- Front cover of a robot's camera head, with two windows and two lamps. It keeps water out.
- Datum: the line of sight through the head's axis; x across, y up, seen on the head's front face.
- Head's front: corners at (±24, −52), (±33.5, −31), (±33.5, 15), (±55, 25), (±55, 48), (±24, 58), rounded to 8, 8, 7, 14, 14 and 8. M3 threads at (±22, 53), (±29.5, 2), (±29.5, −26), (±22, −45).
- Daylight camera at y 22: glass pane 42 × 2, clear view 39.
- Thermal camera at y −25.5: germanium pane 32 × 2, clear view 29.
- Each pane is held by a 2 mm ring with six M2 × 6 screws, on circles of 47 and 37.
- Both lenses end 1 mm behind the head's front.
- Lamps at (±40, 37): 22 mm heads, 7 mm high, resting on the head.
- Hose spray and smoke. 30 a year.

Two panes of different size have to sit flush and dry in one small cover. I mill it from 6061 plate, 6 mm thick, and anodise it.

The thickness comes from the windows. Each pane drops into a seat 2 mm deep and 0.2 mm wider than itself, bedded in sealant, and ends level with the front. The hole behind is 3 mm smaller than the pane and leaves a 1.5 mm ledge all round. The rings' M2 screws then find 4 mm of thread, two diameters. Their twelve holes run right through into the head and would let water in along the threads, so these screws are set with sealing thread lock.

The outline follows the head, so no edge catches the spray. Its upper part widens like a brow for the lamps, which pass through 22.2 mm holes and stand 1 mm proud; 3.9 mm of metal stays outside them. The 0.1 mm gap round each lamp would let spray into the head, so the lamps are bedded in sealant too.

Eight M3 screws near the edge press the plate onto a thin bed of liquid gasket.

The model, in FreeCAD:

```python
"""Face plate."""

import math

import FreeCAD as App
import Part
from FreeCAD import Vector

SIDES = (-1, 1)
CLEARANCE = {2: 2.4, 3: 3.4, 4: 4.5, 5: 5.5, 6: 6.6, 8: 9, 10: 11, 12: 13}
HEAD_HALF = 33.5
FACE_T = 6
BROW_SIDE = [(24, -52, 8), (HEAD_HALF, -31, 8), (HEAD_HALF, 15, 7), (55, 25, 14), (55, 48, 14), (24, 58, 8)]
HEAD_LAMP = (40, 37)
ZOOM_WINDOW = (22, 40)
THERMAL_WINDOW = (-25.5, 30)
FACE_SCREWS = [(s * y, z) for y, z in ((22, 53), (29.5, 2), (29.5, -26), (22, -45)) for s in SIDES]


def polar(r, degrees):
    return r * math.cos(math.radians(degrees)), r * math.sin(math.radians(degrees))


def circle_of(count, d, start=0):
    return [polar(d / 2, start + 360 * k / count) for k in range(count)]


def outline(points):
    """A face through corners (x, y, radius)."""
    corners = []
    for before, here, after in zip([points[-1], *points[:-1]], points, [*points[1:], points[0]]):
        p = Vector(here[0], here[1], 0)
        a = (Vector(before[0], before[1], 0) - p).normalize()
        b = (Vector(after[0], after[1], 0) - p).normalize()
        r, half = here[2], a.getAngle(b) / 2
        middle = p + (a + b).normalize() * (r / math.sin(half) - r)
        corners.append((p + a * (r / math.tan(half)), middle, p + b * (r / math.tan(half))))
    edges = []
    for (start, middle, end), following in zip(corners, corners[1:] + corners[:1]):
        edges.append(Part.Arc(start, middle, end).toShape())
        edges.append(Part.LineSegment(end, following[0]).toShape())
    return Part.Face(Part.Wire(edges))


def both_x(half):
    return [*half, *[(-p[0], *p[1:]) for p in reversed(half)]]


def bore(d, z0, z1, points):
    """Cylinders from z0 to z1 at points (x, y)."""
    return [Part.makeCylinder(d / 2, z1 - z0, Vector(x, y, z0)) for x, y in points]


HEAD_LAMPS = [(s * HEAD_LAMP[0], HEAD_LAMP[1]) for s in SIDES]


def bezel_screws(window):
    return [(x, window[0] + y) for x, y in circle_of(6, window[1] + 7)]


def make_face_plate():
    face = outline(both_x(BROW_SIDE)).extrude(Vector(0, 0, FACE_T))
    for window in (ZOOM_WINDOW, THERMAL_WINDOW):
        centre = [(0, window[0])]
        face = face.cut(bore(window[1] - 1, 0, FACE_T, centre))
        face = face.cut(bore(window[1] + 2.2, FACE_T - 2, FACE_T, centre))  # seat of the pane
        face = face.cut(bore(2, 0, FACE_T, bezel_screws(window)))  # M2, open to the head: the screws are set with sealing thread lock
    face = face.cut(bore(22.2, 0, FACE_T, HEAD_LAMPS))  # the lamps are bedded in sealant
    face = face.cut(bore(CLEARANCE[3], 0, FACE_T, FACE_SCREWS))
    return face.removeSplitter()


result = make_face_plate()
Part.show(result)
```
